- Closes the front of a small stepper motor, carries its front bearing and bolts it to the customer's bracket.
- Datum: the mounting face and the shaft axis; depths run rearward.
- Bracket: NEMA 14, 35 mm square, pilot 22 (0, -0.05) by 2 high, M3 screws on a 26 square entering 3 mm.
- Stator stack: front end at depth 7.5, 35 square, corners ground to 42.4 k6. It must be centred to about 0.01 mm, since the rotor's air gap is 0.075.
- Bearing: 16 × 5, from depth 1.5 to 6.5. Only its outer ring, outside 13 diameter, may be touched.
- Shaft: 5 diameter, passes through.
- Coil ends: an octagonal ring 10.7 to 15.1 from the axis, reaching 3.6 forward of the stack.
- Four M3 tie screws arrive from behind on the same 26 square, end at depth 3.9 and pull 0.9 kN each.
- Bearing load: 55 N sideways, 35 N forward.
- Dry indoor use; 50,000 a year.

The cap has to centre a bearing on a stack within hundredths, yet most of it is only an enclosure. So it is die-cast in A380 as a shallow tray, painted, and turned only where it locates something.

The tray has a 1.2 mm wall at the seat and a 1.4 mm floor, with 1° of draft outside and 3° inside. An octagonal room 6.1 mm deep clears the coil ends round a central hub.

A 42.4 mm circle meets a 35 mm square only near its corners, so four corner lips, 1.2 mm high, grip the stack. Lips, seat and the 16 mm bearing pocket are turned in one chucking, which keeps them concentric. A relief 13 mm across and 0.5 deep leaves the pocket's shoulder touching the outer ring alone.

The pilot is turned to 21.98 mm, inside its band, and the shaft opening is 8 mm. The M3 threads run right through the 7.5 mm corners: tie screws use the rear part, customers' screws the front 3.9 mm.

The model, in CadQuery:

```python
"""Front cap. Painted as cast; the mounting face and the pilot are turned afterwards, and so are bright."""

import math
import cadquery as cq

FRAME = 35  # NEMA 14 flange
CAP = 7.5  # from a cap's end face to its seat on the stack
HOLE_PITCH = 26  # NEMA 14 holes, shared by the tie screws and the user's screws
THREAD = 3
CAP_CORNER_D, CAP_BLEND = 47, 1.5
SPIGOT_D = 42.4  # H7 inside the four corner lips, k6 over the stack's corners: a light push fit, 0.023 loose to 0.018 tight
FRONT_LIP = 1.2
PILOT_SIZE = 22
PILOT_H = 2
PILOT_D = PILOT_SIZE - 0.02  # within 22 (0, -0.05): it enters the bracket's bore
SHAFT_HOLE = 8
LEAD_IN, EDGE_BREAK = 0.3, 0.2
OUTER_DRAFT, INNER_DRAFT = 1, 3  # degrees
ROOM_SIDE, ROOM_DIAGONAL, ROOM_DEPTH = 16.3, 15.5, 6.1  # octagonal room for the coil ends, from the axis
ROOM_CORNER_R, ROOT_R = 1.5, 0.8
HUB_D = 18.6
RELIEF_D, RELIEF_DEPTH = 13, 0.5  # the front shoulder touches the outer ring only
BEARING_D = 16
FRONT_BEARING_AT = 1.5
FRONT_POCKET = CAP - FRONT_BEARING_AT


def octagon(side, diagonal, corner_r):
    return (
        cq.Sketch()
        .rect(2 * side, 2 * side)
        .rect(2 * diagonal, 2 * diagonal, angle=45, mode="i")
        .vertices()
        .fillet(corner_r)
    )


def rims(part, d, z):
    """The round edges of diameter d at height z."""
    return [e for e in part.edges("%CIRCLE").vals() if abs(e.radius() - d / 2) < 1e-4 and abs(e.Center().z - z) < 1e-4]


def cap_outline():
    return cq.Sketch().rect(FRAME, FRAME).circle(CAP_CORNER_D / 2, mode="i").vertices().fillet(CAP_BLEND).reset()


def parting_edge(edge):
    """An edge of the outline at the seat; a spline along three sides and their blends."""
    at = edge.Center()
    if max(abs(at.x), at.y) > FRAME / 2 - CAP_BLEND / 3:
        return edge.transformGeometry(cq.Matrix([[1, 0, 0, 0], [0, 1, 0, 0], [0, 0, 1, CAP]]))
    return edge.moved(cq.Location(cq.Vector(0, 0, CAP)))


def cap_block(lip):
    """The outside, drafted both ways from the die's parting at the seat."""
    outline = cap_outline()
    end = outline.faces().val().outerWire()
    parting = cq.Wire.assembleEdges([parting_edge(e) for e in end.Edges()])
    front = end.offset2D(-CAP * math.tan(math.radians(OUTER_DRAFT)), "intersection")[0]
    body = cq.Workplane(obj=cq.Solid.makeLoft([parting, front]))
    return body.union(
        cq.Workplane("XY", origin=(0, 0, CAP)).placeSketch(outline.reset()).extrude(lip, taper=OUTER_DRAFT)
    )


def cap_room():
    """The cast room round the hub."""
    floor, lean = CAP - ROOM_DEPTH, math.tan(math.radians(INNER_DRAFT))
    hub = cq.Solid.makeCone(HUB_D / 2 + ROOM_DEPTH * lean, HUB_D / 2, ROOM_DEPTH, pnt=cq.Vector(0, 0, floor))
    return (
        cq.Workplane("XY", origin=(0, 0, CAP))
        .workplane(invert=True)
        .placeSketch(octagon(ROOM_SIDE, ROOM_DIAGONAL, ROOM_CORNER_R))
        .extrude(ROOM_DEPTH, taper=INNER_DRAFT)
        .cut(cq.Workplane(obj=hub))
        .faces("<Z")
        .edges()
        .fillet(ROOT_R)
    )


def cap_seats(lip, pocket):
    """What one chucking turns out: spigot, bearing pocket and shaft opening, with their lead-ins."""
    return (
        cq.Workplane("XZ")
        .polyline([
            (0, -PILOT_H), (SHAFT_HOLE / 2, -PILOT_H), (SHAFT_HOLE / 2, CAP - pocket), (BEARING_D / 2, CAP - pocket),
            (BEARING_D / 2, CAP - LEAD_IN), (BEARING_D / 2 + LEAD_IN, CAP), (SPIGOT_D / 2, CAP),
            (SPIGOT_D / 2, CAP + lip - LEAD_IN), (SPIGOT_D / 2 + LEAD_IN, CAP + lip), (0, CAP + lip),
        ])
        .close()
        .revolve(360, (0, 0, 0), (0, 1, 0))
    )


pilot = cq.Workplane("XY").circle(PILOT_D / 2).extrude(-PILOT_H)
relief = cq.Workplane("XY", origin=(0, 0, CAP - FRONT_POCKET)).circle(RELIEF_D / 2).extrude(-RELIEF_DEPTH)
holes = cq.Workplane("XY").rarray(HOLE_PITCH, HOLE_PITCH, 2, 2).circle(THREAD / 2).extrude(2 * CAP, both=True)

cap = (
    cap_block(FRONT_LIP)
    .faces("<Z")
    .edges()
    .chamfer(EDGE_BREAK)
    .union(pilot)
    .cut(cap_room())
    .cut(cap_seats(FRONT_LIP, FRONT_POCKET))
    .cut(relief)
    .cut(holes)
)
cap = cap.newObject(
    rims(cap, PILOT_D, -PILOT_H) + rims(cap, SHAFT_HOLE, -PILOT_H) + rims(cap, THREAD, 0)
).chamfer(LEAD_IN)

result = cap
```
